This lid closes a pool cleaner's lift-out debris canister; 30,000 a year. Millimetres: x from the middle, y rearward, z up.

- Deck: z 173. Half plan (83, −42), (92, −28, R90), (109.5, 72, R150), (103, 136, R38). A lip 4.5 high runs 3.1 inside it, but steps forward round the catch, at x ±20.4 and y 120.6.
- Hinge: 4 mm pins at y −47.5, z 174.5, x ±31 to ±45. The basket holds them beyond ±38.15. Opens 100°.
- Basket's catch: 26 wide, y 130 to 132.3, hooking back to y 135.3 at z 192.2. It swings 8° forward.
- Side panes: 1.5 thick, (y, z) corners (6, 197), (112, 200), (92, 241), (24, 238).
- Lifting hood: screw posts end at (±39, −26, 238) and (±38, 2, 252). Fingers reach under its rear edge, y 44.

The outside continues the neighbouring cover's hump and rails. Worst load is 50 N, lifted full of water. It must fill when lowered. Sun and chlorine.

Sun and chlorine point to ASA, and the volume to injection moulding. The lid is a 3 mm shell whose rim drops outside the deck's lip with a 0.4 mm gap.

Two knuckles, x 31 to 37.85 on each side, sit just inside the basket's and turn on the pins in 4.3 mm holes. At the tail a recess makes room for the catch and a thumb. A bar across it tops out at z 192, so the hook overlaps it by 2.5 mm.

The panes lie in seats 1.5 mm deep, flush with the outside, on a ledge about 5 mm wide for the bond. Side slides in the mould form these seats and the hinge holes.

Four short bosses rise to the hood's posts and take screws from below, so the lifting load passes straight into the shell. Behind them the roof dips to z 236 to give the fingers room. Two 3 mm holes let the trapped air out.

The model, in CadQuery:

```python
"""Canister lid. The canister's upper half, hinged in front. stock is what the toolmaker leaves on the windows' seats."""

import math
import cadquery as cq

DRAFT = 0.6
WALL = 2.5
SKIN = 3  # covers
PLAY = 0.3  # running fits, on the diameter, and end play
CLEAR = 4.2
SIDES = (1, -1)  # left, right
DOWEL = (4, 14)
RAIL = [(-205, 158), (-186, 164.5), (-165, 170), (-110, 192), (-42, 227), (-5, 248), (12, 253.5), (40, 250)]  # y, z
SPINE_PLAN = [(65, -191.5, 17), (75.5, -45, 300), (76, 36, 10)]
SPINE_EDGE = 5
HANDLE_REAR_Y = -168
WELL_PLAN = [(52.5, HANDLE_REAR_Y + 1, 5), (56.5, -45, 100), (70, 45, 5)]
WELL_Z = 130
PEDESTAL_PLAN = [(0, -143, 170), (48, -136, 32), (105, -60, 32), (105, 120, 32)]
PEDESTAL_LEAN = 22
RIDGE = [(-150, 184), (-120, 189.5), (-98, 197), (-70, 209.5), (-42, 224), (2, 248), (38, 262), (72, 264.5), (110, 259), (150, 238)]  # y, z
HUMP_Z, HUMP_LEAN, HUMP_EDGE = 194, 19.5, 14
CANISTER_FRONT, CANISTER_REAR = -42, 136
HUMP_PLAN = [(52, -88, 36), (92, -28, 90), (109.5, 72, 150), (103, CANISTER_REAR, 38)]
LID_Z = 173
WINDOW = [(6, 197, 5), (112, 200, 12), (92, 241, 14), (24, 238, 14)]  # y, z
PANE, PANE_LAP = 1.5, 5
GRIP_PLAN, GRIP_Z = [(27, 2, 14), (33, 96, 24)], 236  # finger room behind the hood
HOOD_SCREWS = [(39, -26, 238), (38, 2, 252)]  # x, y, z
HINGE = (-47.5, 174.5)
HINGE_X = 38
KNUCKLE_R = 4.5
KNUCKLE_W = 6.85
CATCH_Y = 130
CATCH_Z = 192
CATCH_T = 2.3
THUMB_PLAN = [(17, 124, 2), (17, 160, 2)]
BLEED_D = 3
LID_BLEED = (50, 72)
FAR = 300


def tan(degrees):
    return math.tan(math.radians(degrees))


def both(half):
    """A symmetric outline from the corners of its +u half."""
    return [*half, *((-c[0], *c[1:]) for c in half[::-1] if c[0])]


def pair(u, v):
    return [(u, v), (-u, v)]


def oblong(u0, u1, v0, v1, r=0):
    return [(u0, v0, r), (u1, v0, r), (u1, v1, r), (u0, v1, r)]


def legs(corners):
    """The point of each corner, and the directions in which the outline comes to it and leaves it."""
    points = [cq.Vector(*c[:2]) for c in corners]
    following = points[1:] + points[:1]
    return [(p, (p - points[k - 1]).normalized(), (following[k] - p).normalized()) for k, p in enumerate(points)]


def inward(corners, inset, taper=0):
    """Corners (u, v, radius) moved inward by inset. Their radii bear a further inset of taper."""
    hand = math.copysign(1, sum(p[0] * q[1] - p[1] * q[0] for p, q in zip(corners, corners[1:] + corners[:1])))
    moved = []
    for corner, (point, a, b) in zip(corners, legs(corners)):
        point = point + cq.Vector(-a.y - b.y, a.x + b.x) * (hand * inset / (1 + a.dot(b)))
        radius = 0
        if len(corner) > 2 and corner[2]:
            convex = math.copysign(1, a.cross(b).z * hand)
            radius = max(corner[2] - inset * convex, 0.3 + max(taper * convex, 0))
        moved.append((point.x, point.y, radius))
    return moved


def station(along, w):
    """The workplane at w along an axis. Its u and v are y, z along "x"; x, z along "y"; x, y along "z"."""
    name, origin = {"x": ("YZ", (w, 0, 0)), "y": ("XZ", (0, w, 0)), "z": ("XY", (0, 0, w))}[along]
    return cq.Workplane(name, origin=origin)


def outline(corners, w=0, along="z"):
    """A closed wire through corners (u, v, radius)."""
    path = station(along, w)
    for k, (corner, (point, a, b)) in enumerate(zip(corners, legs(corners))):
        turn = math.atan2(a.cross(b).z, a.dot(b))
        radius = corner[2]
        reach = radius * math.tan(abs(turn) / 2)
        first = point - a * reach
        path = path.lineTo(first.x, first.y) if k else path.moveTo(first.x, first.y)
        if radius:
            middle = point + (b - a).normalized() * (radius * (1 / math.cos(turn / 2) - 1))
            last = point + b * reach
            path = path.threePointArc((middle.x, middle.y), (last.x, last.y))
    return path.close().val()


def pad(corners, start, end, draft=DRAFT, inset=0, along="z"):
    """An outline drawn out from start to end. It narrows toward end by the draft, or widens if that is negative."""
    taper = abs(end - start) * tan(draft)
    base = inward(corners, inset, taper)
    wires = [outline(base, start, along), outline(inward(base, taper), end, along)]
    return cq.Workplane(obj=cq.Solid.makeLoft(wires, True))


def boss(d, start, end, at, draft=DRAFT):
    """Round bosses or cored holes: d across at start, narrowing toward end by the draft."""
    profile = [(0, start), (d / 2, start), (d / 2 - abs(end - start) * tan(draft), end), (0, end)]
    solid = cq.Workplane("XZ").polyline(profile).close().revolve(360, (0, 0, 0), (0, 1, 0))
    bosses = cq.Workplane()
    for x, y in at:
        bosses = bosses.add(solid.translate((x, y, 0)))
    return bosses.combine()


def bspline(poles):
    """The cubic curve with these control points and evenly spaced knots."""
    spans = len(poles) - 3
    knots = [0] * 3 + list(range(spans + 1)) + [spans] * 3
    points = []
    for t in range(spans + 1):
        first = min(t, spans - 1)
        d = poles[first:first + 4]
        for level in (1, 2, 3):
            for i in range(3, level - 1, -1):
                low, high = knots[first + i], knots[first + i + 4 - level]
                d[i] = d[i - 1] + (d[i] - d[i - 1]) * ((t - low) / (high - low))
        points.append(d[3])
    tangents = [(poles[1] - poles[0]) * 3, (poles[-1] - poles[-2]) * 3]
    return cq.Edge.makeSpline(points, tangents=tangents, parameters=list(range(spans + 1)), scale=False)


def roof(profile, inset=0, half=130, floor=100):
    """What lies under a side profile, given by its control points (y, z)."""
    sections = []
    for x in (-half, half):
        poles = []
        for k, (y, z) in enumerate(profile):
            before, after = profile[max(k - 1, 0)], profile[min(k + 1, len(profile) - 1)]
            way = cq.Vector(0, after[0] - before[0], after[1] - before[1]).normalized()
            poles.append(cq.Vector(x, y + way.z * inset, z - way.y * inset))
        back = [poles[-1], cq.Vector(x, profile[-1][0], floor), cq.Vector(x, profile[0][0], floor), poles[0]]
        sections.append(cq.Wire.assembleEdges([bspline(poles), *(cq.Edge.makeLine(a, b) for a, b in zip(back, back[1:]))]))
    return cq.Workplane(obj=cq.Solid.makeLoft(sections, True))


def crest_edges(body):
    """The edges round the face that looks up."""
    return body.faces().filter(lambda f: f.normalAt().z > 0.6).sort(lambda f: f.Area())[-1].edges()


def hump(inset):
    lean = inset / math.cos(math.radians(HUMP_LEAN)) - (34 + inset) * tan(HUMP_LEAN)
    body = pad(both(HUMP_PLAN), HUMP_Z - 34 - inset, 272, HUMP_LEAN, lean).intersect(roof(RIDGE, inset))
    return crest_edges(body).fillet(HUMP_EDGE - inset)


def spine(inset):
    """The handle's bar and its two rails, before the well is sunk between them."""
    body = pad(both(SPINE_PLAN), WELL_Z + 3 - inset, 270, 1.2, inset).intersect(roof(RAIL, inset))
    return crest_edges(body).fillet(SPINE_EDGE - inset)


def well(inset):
    """The room between the rails: for the hand in front, for the hood above the pedestal."""
    pedestal = (
        pad(both(PEDESTAL_PLAN), WELL_Z - 6, 197, PEDESTAL_LEAN, inset * 1.08 - 4 * tan(PEDESTAL_LEAN))
        .union(pad(oblong(-120, 120, -104 + inset, 120), WELL_Z - 6, 280, 8))
        .intersect(roof(RIDGE, inset - 0.6))
    )
    return pad(both(WELL_PLAN), WELL_Z - 4, 290, -1.8, -inset).cut(pedestal)


def tower(inset):
    """Hump and rails as one form, which cover and canister lid share."""
    return hump(inset).union(spine(inset))


def canister_plan(inset, start, end, draft):
    front = pad(oblong(-FAR, FAR, CANISTER_FRONT, FAR), start, end, draft, inset)
    return pad(both(HUMP_PLAN), start, end, draft, inset).intersect(front)


def thumb_recess(inset):
    return pad(both(THUMB_PLAN), LID_Z - 4, 260, -DRAFT, -inset)


def lid_form(inset):
    return (
        tower(inset)
        .cut(well(inset))
        .intersect(canister_plan(inset - 0.3, LID_Z - inset, 290, DRAFT))
        .cut(pad(both(GRIP_PLAN), GRIP_Z - inset, 290, -12, -inset * 0.8))
        .cut(thumb_recess(inset))
    )


def window_prism(side, inset):
    return pad(WINDOW, side * 60, side * 125, -1, inset + 0.5, "x")


def window_opening(side, inset=0):
    return pad(WINDOW, side * 66, side * 125, -1, PANE_LAP + 0.6 + inset, "x")


def lid_hinge_hole(side):
    """Cored from the side, starting at the gap between the knuckles."""
    return station("x", side * HINGE_X).pushPoints([HINGE]).circle((DOWEL[0] + PLAY) / 2).extrude(-side * (DOWEL[1] / 2 + 0.2))


def knuckle(side, middle, profile):
    """One knuckle of the lid's hinge, from its side profile about the axis; its faces are drafted from the axis."""
    (y, z), half = HINGE, KNUCKLE_W / 2
    faces = both([(half - 16 * tan(DRAFT), -16), (half, 0), (half - 16 * tan(DRAFT), 16)])
    lug = pad([(y + c[0], z + c[1], *c[2:]) for c in profile], -FAR, FAR, 0, along="x")
    return lug.intersect(pad([(side * middle + x, z + height) for x, height in faces], -FAR, FAR, 0, along="y"))


def catch_bar():
    """Bridges the thumb recess. The catch comes up in front of it and hooks back over it."""
    inner, half = CATCH_Y + CATCH_T + 0.5, THUMB_PLAN[0][0] + 1
    profile = [(inner + 1.6, LID_Z), (CANISTER_REAR + 0.25, LID_Z), (CANISTER_REAR + 0.05, CATCH_Z), (inner, CATCH_Z), (inner - 0.2, LID_Z + 3)]
    return pad(profile, -half, half, 0, along="x")


stock = 0

r, wall, foot = KNUCKLE_R, CANISTER_FRONT + 1 - HINGE[0], LID_Z - HINGE[1]
lug = [(-r, -r, r - 0.1), (r - 1, -r, 2), (r + 0.2, foot), (wall, foot), (wall, 2 * r), (-r, r - 0.5, 3)]

lid = lid_form(0).cut(lid_form(SKIN))

# seats of the windows
pane_form = hump(PANE - stock)
for side in SIDES:
    lid = lid.cut(window_prism(side, stock).cut(pane_form))

lid = lid.union(catch_bar())
for side in SIDES:
    lid = lid.union(knuckle(side, HINGE_X - (KNUCKLE_W + PLAY) / 2, lug))
for side in SIDES:
    lid = lid.cut(window_opening(side, stock)).cut(lid_hinge_hole(side))

for x, y, z in HOOD_SCREWS:  # seats of the hood's screws
    lid = (
        lid.union(boss(12, z, z - 10, pair(x, y), -2))
        .cut(boss(7.6, z - WALL, z - 16, pair(x, y), -2))
        .cut(boss(CLEAR, z - 4, z + 1, pair(x, y), 0))
    )
lid = lid.cut(boss(BLEED_D, GRIP_Z, 270, pair(*LID_BLEED), 0))

result = lid
```
